A camera looks forward along the left flank of a robot's hull, dipped 11°, and needs a support that is fixed only to the deck. From the front one of two M5 nuts in the deck, the second lies 38 mm aft, the hull's flat side 20 mm outboard, and the middle of the camera clamp's foot 50 mm aft and 40 mm below the deck; the foot is 20 × 66 mm, stands square to the line of sight, and is held by two M4 screws 26 mm apart that enter the support 4 mm. Screw heads 9.5 mm across stand on the hull's side 25 mm ahead of the datum, 15 and 115 mm below the deck. Camera and clamp weigh about 0.5 kg; ten a year, outdoors.

The fixing is on top and the camera on the side, so the piece is an angle that hooks over the deck's edge. I mill it from a block of aluminium 6061-T6, which keeps the corner square without a bend radius, so the upright lies flat against the hull.

The foot on the deck is 5 mm thick and 37 mm wide, with two 5.5 mm holes. The upright is 6 mm thick. Half a kilogram asks for far less, but the clamp's M4 screws thread straight into it and their ends must not press on the painted hull behind, and 6 mm leaves 2 mm beyond their 4 mm.

The two M4 holes lie on a line tilted 11° from the vertical, so the camera's dip is built in and can't slip. The plate's front edge stops 20 mm ahead of the datum, just short of the screw heads, and slants back toward the bottom. An arc-shaped slot 5 mm wide runs through the upright.

The model, in FreeCAD:

```python
"""Camera bracket, drawn where it sits on the robot: x points aft, y to the robot's right, z up.

The front one of the two M5 nuts in the deck lies at (-218, -116, 570).
"""

import FreeCAD as App
import Part
from FreeCAD import Vector
from math import cos, radians, sin

DECK_Z = 570
HULL_HALF = 136
SIDE_CAMERA_DIP = 11
CLEAR = {3: 3.4, 4: 4.5, 5: 5.5, 6: 6.6, 8: 9, 10: 11}
X, Y, Z = Vector(1, 0, 0), Vector(0, 1, 0), Vector(0, 0, 1)


def holes(points, out, d, depth):
    """Holes into the face whose outward normal is out."""
    return [Part.makeCylinder(d / 2, depth, p, out * -1) for p in points]


def polar(centre, radius, angle):
    """The point at radius and angle from centre, in the plane of the hull's side."""
    a = radians(angle)
    return centre + X * (radius * cos(a)) + Z * (radius * sin(a))


def arc_slot(centre, radius, start, sweep, width):
    """A face along an arc, with round ends."""
    end, half = start + sweep, width / 2
    inner, outer = radius - half, radius + half
    a, b = polar(centre, outer, start), polar(centre, outer, end)
    c, d = polar(centre, inner, end), polar(centre, inner, start)
    arcs = [
        Part.Arc(a, polar(centre, outer, start + sweep / 2), b),
        Part.Arc(b, polar(polar(centre, radius, end), half, end + 90), c),
        Part.Arc(c, polar(centre, inner, start + sweep / 2), d),
        Part.Arc(d, polar(polar(centre, radius, start), half, start - 90), a),
    ]
    return Part.Face(Part.Wire([arc.toShape() for arc in arcs]))


CAMERA_BRACKET_SCREWS = [Vector(x, -116, DECK_Z) for x in (-218, -180)]
CRADLE_SCREWS = (-13, 13)
SIDE_CAMERA = Vector(-168, -HULL_HALF - 6, 530)
SIDE_CLAMP = App.Placement(SIDE_CAMERA, App.Rotation(Y, -SIDE_CAMERA_DIP))
BRACKET_SLOT = (Vector(-171, -HULL_HALF, 496), 59, 100, 26)  # an arc: centre, radius, start and sweep

corners = [(-238, DECK_Z + 5), (-238, 545), (-222, 486), (-150, 486), (-150, DECK_Z + 5)]
points = [Vector(x, -HULL_HALF, z) for x, z in corners]
side = Part.Face(Part.makePolygon(points + points[:1])).extrude(Y * -6)
# the two lower corners
side = side.makeFillet(6, [e for e in side.Edges if e.BoundBox.YLength > 5 and e.CenterOfMass.z < 487])

top = Part.makeBox(88, HULL_HALF + 6 - 105, 5, Vector(-238, -HULL_HALF - 6, DECK_Z))
part = side.fuse(top).removeSplitter()

cuts = [arc_slot(*BRACKET_SLOT, 5).extrude(Y * -6)]
cuts += holes(CAMERA_BRACKET_SCREWS, Z * -1, CLEAR[5], 5)
cuts += holes([SIDE_CLAMP.multVec(Z * h) for h in CRADLE_SCREWS], Y * -1, 4, 6)

result = part.cut(cuts).removeSplitter()
Part.show(result)
```
